An encoder rides on the end of a motor shaft, and this plate must keep its body from turning while letting it follow the shaft. About the shaft's axis, with y up, the body has two M3 threads at y ±24, in bosses 7 across on the plate's rear side, and the motor has two at x ±38, in posts about 8 across on its front side; a shaft 15 across turns through the middle. The body weighs 205 g and is 56 across, its first resonance in rotation must lie above 1,000 Hz, and it may sit up to 0.65 mm off along the axis, which must load the encoder with no more than 20 N; there is room for 110 across x and 80 across y, the air is warm and dry, and 12,000 are needed a year.

The plate has to be stiff in one direction and soft in the others. A straight leaf does that: it hardly stretches, but bends easily. So each of the four screw pads hangs between two leaves, 20 long and 1.3 wide, that lie square to its radius. Turning the body pulls and pushes them lengthwise. Axial shift bends them. The pads at x and those at y make two crossed sets, so one or the other gives way to run-out in any direction.

All leaves join one stiff middle with a bore of 17, which leaves 1 round the shaft.

I estimate 8,800 N m a radian. With the body's ½ × 0.205 × 0.028² = 8 × 10⁻⁵ kg m² that puts the resonance near 1,670 Hz. Along the axis I estimate 13 N/mm, so 0.65 loads the encoder with under 9 N. Both are to be tested.

Hard 301 strip, 0.6 thick, is pierced and blanked in one flat piece. Rounded slot ends keep cracks from starting at the leaves' roots.

The part in CadQuery (millimetres):

```python
"""Torque plate. A stiff middle on two crossed sets of straight leaves: 8800 N m a radian (1670 Hz), but 120 N/mm across and 13 along the axis."""

import math
import cadquery as cq

PLATE_T = 0.6
PLATE_INNER_R = 24
PLATE_OUTER_R = 38
LEAF_W, LEAF_L, LEAF_GAP, PLATE_PAD, PLATE_CORNER = 1.3, 20, 1.5, 4, 6
PLATE_HOLE, PLATE_BORE = 3.4, 17


def polar(radius, angle):
    return (radius * math.cos(math.radians(angle)), radius * math.sin(math.radians(angle)))


def turn_by(corners, angle):
    c, s = polar(1, angle)
    return [(p[0] * c - p[1] * s, p[0] * s + p[1] * c, *p[2:]) for p in corners]


def all_round(corners, count=4):
    return [p for k in range(count) for p in turn_by(corners, 360 * k / count)]


def both_sides(corners):
    return corners + [(p[0], -p[1], *p[2:]) for p in reversed(corners) if p[1]]


PLATE_OUTER, PLATE_INNER = all_round([(PLATE_OUTER_R, 0)], 2), all_round([(0, PLATE_INNER_R)], 2)


def rounded(corners):
    """Each corner as (start, middle, end) of its arc."""
    for k, (x, y, r) in enumerate(corners):
        here = cq.Vector(x, y)
        back, ahead = ((cq.Vector(*corners[i % len(corners)][:2]) - here).normalized() for i in (k - 1, k + 1))
        half = back.getAngle(ahead) / 2
        leg = r / math.tan(half)
        points = here + back * leg, here + (back + ahead).normalized() * (r / math.sin(half) - r), here + ahead * leg
        yield [(p.x, p.y) for p in points]


def outline(corners):
    """A closed wire through corners, each rounded by its own radius."""
    arcs = list(rounded(corners))
    wire = cq.Workplane("XY").moveTo(*arcs[-1][2])
    for start, middle, end in arcs:
        wire = wire.lineTo(*start).threePointArc(middle, end)
    return wire.close()


LEAF_END = PLATE_PAD + LEAF_L


def leaf_slot(radius):
    """Frees the pad at that radius along x, and the leaf on each side of it."""
    edge, inside = radius - LEAF_W / 2, radius - PLATE_PAD
    return both_sides([(inside, PLATE_PAD, 2), (edge, PLATE_PAD, 1), (edge, LEAF_END, 0.7), (edge - LEAF_GAP, LEAF_END, 0.7), (inside - LEAF_GAP, PLATE_PAD + LEAF_GAP, 3)])


def plate_outline():
    outer, inner, corner = PLATE_OUTER_R + LEAF_W / 2, PLATE_INNER_R + LEAF_W / 2, LEAF_END + PLATE_CORNER
    quarter = [(PLATE_OUTER_R + PLATE_PAD, PLATE_PAD, 2), (outer, PLATE_PAD, 1), (outer, corner, 3), (LEAF_END, corner, 3), (LEAF_END, inner, 1), (PLATE_PAD, inner, 1), (PLATE_PAD, PLATE_INNER_R + PLATE_PAD, 2)]
    return both_sides(quarter + [(-x, y, r) for x, y, r in reversed(quarter)])


PLATE_SLOTS = [turn_by(leaf_slot(radius), 90 * k) for k, radius in enumerate((PLATE_OUTER_R, PLATE_INNER_R) * 2)]

plate = outline(plate_outline()).extrude(PLATE_T)
for slot in PLATE_SLOTS:
    plate = plate.cut(outline(slot).extrude(PLATE_T))

result = (
    plate.faces(">Z")
    .workplane(origin=(0, 0, PLATE_T))
    .hole(PLATE_BORE)
    .pushPoints(PLATE_OUTER + PLATE_INNER)
    .hole(PLATE_HOLE)
)
```
